The electronics of a field rover sit under a tapered metal cover. This part is one of its two long side walls. It helps to hold up a deck that weighs 10 kg with its instruments and takes jolts of 3 g.

Heights are from the ground, distances from the rover's middle:
- Outer face 195 mm out at the foot (height 198 mm) and 163 mm out at the top (height 550 mm).
- Front and rear walls, of aluminium sheet, cover this wall's ends. Their inner faces are 245 mm from the middle at the foot and 174 mm just under the top.
- A flat aluminium frame, 294 mm wide and 314 mm long, lies flush in the cover's top. The wall must meet its long edge at 147 mm.
- A tyre's inner side turns 207 mm from the middle.
- Rain, dust and branches.

Joints must be tight. The yearly need is 20.

For 20 walls a year I avoid a forming tool. The wall is laser cut from 2 mm 5052-H32 and bent once, and the alloy suits the tight welds to its neighbours.

The wall is a trapezium, 490 mm wide at the foot and 348 mm at the top, 349 mm up the slope. It leans 5.2 degrees, and its ends follow the inner faces of the front and rear walls, so they butt without trimming. At the foot it clears the tyre by 12 mm.

At the top it turns inward through 85 degrees at an inside radius of 3 mm. The flange is 11.4 mm wide and ends on the frame's long edge at 147 mm. It tapers to 314 mm, the frame's length, which leaves a mitre at each corner for the neighbouring flange. The weld to the frame then lies on flat metal, where it can be dressed flush, and the bend stiffens the edge that carries the deck. The bend itself narrows from 348 mm to 342 mm, so that its ends follow the insides of the front and rear walls' bends. Cut straight at 342 mm, it would leave a hole of about 3 mm at each top corner. Narrowed, it leaves a gap of less than 0.5 mm, which the corner weld closes.

The model, in FreeCAD:

```python
"""Shell side, laid flat: outer face on z = 0, foot toward -y; the top flange folds up from y = 0."""

import math
import FreeCAD as App
import Part
from FreeCAD import Vector

SHEET_T = 2
SHELL_Z, SHELL_TOP, SHELL_BEND_R = 198, 550, 3
SHELL_END, SHELL_SIDE = (247, 175), (195, 163)  # from the middle to each wall: (at its foot, at its top)
SEAT_W = 294
SEAT_L = 314


def polar(r, angle):
    return r * math.cos(math.radians(angle)), r * math.sin(math.radians(angle))


def lean(wall):
    return math.degrees(math.atan2(wall[0] - wall[1], SHELL_TOP - SHELL_Z))


def reach(wall, z, inside=False):
    """From the middle to a wall's outer or inner face, at height z."""
    return wall[1] + (SHELL_TOP - z) * math.tan(math.radians(lean(wall))) - inside * SHEET_T / math.cos(math.radians(lean(wall)))


def wall_sizes(wall):
    """Bend angle; where the top flat begins; place of the bend's start on the outer face; the wall's slant length."""
    r, angle = SHELL_BEND_R + SHEET_T, 90 - lean(wall)
    flat = wall[1] - r * math.tan(math.radians(angle / 2))
    out, up = polar(r, lean(wall))
    z = SHELL_TOP - r + up
    return angle, flat, flat + out, z, (z - SHELL_Z) / math.cos(math.radians(lean(wall)))


def wall_widths(wall):
    """Half widths at the foot, under the bend, through the bend and at the flange's edge, and the flange's length. The end walls cover the side walls' edges."""
    other, ends = (SHELL_SIDE, True) if wall == SHELL_END else (SHELL_END, False)
    foot, neck, flat = reach(other, SHELL_Z, not ends), reach(other, wall_sizes(wall)[3], not ends), wall_sizes(other)[1]
    bend = (neck, flat + (0.7 if ends else 0.35) * (neck - flat), flat)  # the side walls' bends end inside those of the end walls
    edge, seat = (SEAT_W, SEAT_L) if ends else (SEAT_L, SEAT_W)
    return foot, neck, bend, edge / 2, wall_sizes(wall)[1] - seat / 2


def polygon(points):
    return Part.makePolygon([Vector(*p) for p in points + points[:1]])


wall = SHELL_SIDE

angle, _, _, _, slant = wall_sizes(wall)
foot, neck, bend, edge, flange = wall_widths(wall)
r = SHELL_BEND_R + SHEET_T


def swung(shape, a):
    """A copy of the shape, turned about the bend's axis."""
    turned = shape.copy()
    turned.rotate(Vector(0, 0, r), Vector(1, 0, 0), a)
    return turned


profile = Part.Face(polygon([(-bend[0], 0, 0), (bend[0], 0, 0), (bend[0], 0, SHEET_T), (-bend[0], 0, SHEET_T)]))
sheet = profile.revolve(Vector(0, 0, r), Vector(1, 0, 0), angle)
if bend[0] > bend[2]:
    low, high = -(SHEET_T + 1) / 2, (3 * SHEET_T + 1) / 2
    for s in (-1, 1):  # the corners follow the neighbouring walls' bends
        sections = []
        for a, w in zip((0, angle / 2, angle), bend):
            section = polygon([(s * w, 0, low), (s * (w + 10), 0, low), (s * (w + 10), 0, high), (s * w, 0, high)])
            sections.append(swung(section, a))
        sheet = sheet.cut(Part.makeLoft(sections, True, True))

panel = Part.Face(polygon([(-foot, -slant, 0), (foot, -slant, 0), (neck, 0, 0), (-neck, 0, 0)]))
panel = panel.extrude(Vector(0, 0, SHEET_T))
lip = Part.Face(polygon([(-bend[2], 0, 0), (bend[2], 0, 0), (edge, flange, 0), (-edge, flange, 0)]))
lip = swung(lip.extrude(Vector(0, 0, SHEET_T)), angle)

result = sheet.multiFuse([panel, lip]).removeSplitter()
Part.show(result)
```
